Conductors pass through an earthed steel deck, 5 mm thick, inside a vacuum ion source. One insulator design should serve all four places. The deck's openings are 14.3 mm circles with two flats 12.3 mm apart.
- Two places carry a terminal rod at up to 1,200 V. The rod is 9 mm across, with flats 7 mm apart over its last 5 mm, then an M6 stud. Nuts on the stud clamp rod, insulator and deck together; the rod must not turn.
- There a collar covers the insulator's end on the far side of the deck. Its recess is 14.6 mm wide and 3.5 mm deep.
- A ceramic sleeve, 13 mm outside and 10 mm inside, stands on the insulator round the rod.
- Two places pass a 6.35 mm copper tube, live at RF, with a clamp against the insulator's outer face.
- Bake at 150 °C; nothing organic.
- 480 a year.

The bush must insulate 1,200 V, stop a rod from turning and stand the squeeze of an M6 nut. Alumina does all three and takes the bake. Every feature lies along one axis and there are no threads, so it can be pressed and fired.

A 6.6 mm bore passes both the M6 stud and the 6.35 mm tube. The stem is 14 mm across with flats 12 mm apart, so it keys into the deck; the thinnest wall is (12 − 6.6) / 2 = 2.7 mm.

The stem is 8 mm long and stands 3 mm beyond the deck, inside the collar. The surface path from bore to deck is then 2.7 + 3 = 5.7 mm; a flush stem would leave 2.7 mm.

The head is 20 mm across and 8 mm high, which gives 5.3 + 8 = 13.3 mm of surface from rod to deck. A pocket 4 mm deep, with flats 7.2 mm apart, holds the rod's flats and leaves 4 mm of the head's height under its shoulder.

CAD program (CadQuery, mm):

```python
"""Deck bush."""

import cadquery as cq

DECK_T = 5
FEED_D = 20
FEED_H = 8
FEED_BORE = 6.6
FEED_STEM = 14
FEED_FLATS = 12
FEED_PROUD = 3
ROD_D = 9
KEY_FLATS = 7
KEY_DEPTH = 4
KEY_PLAY = 0.2


def flatted(d, flats, height, z=0):
    plane = cq.Workplane("XY", origin=(0, 0, z))
    slab = plane.rect(2 * d, flats).extrude(height)
    return plane.circle(d / 2).extrude(height).intersect(slab)


result = (
    cq.Workplane("XY")
    .circle(FEED_D / 2)
    .extrude(-FEED_H)
    .union(flatted(FEED_STEM, FEED_FLATS, DECK_T + FEED_PROUD))
    .cut(flatted(ROD_D + 2 * KEY_PLAY, KEY_FLATS + KEY_PLAY, KEY_DEPTH, z=-FEED_H))
    .faces(">Z")
    .workplane(origin=(0, 0, 0))
    .hole(FEED_BORE)
)
```
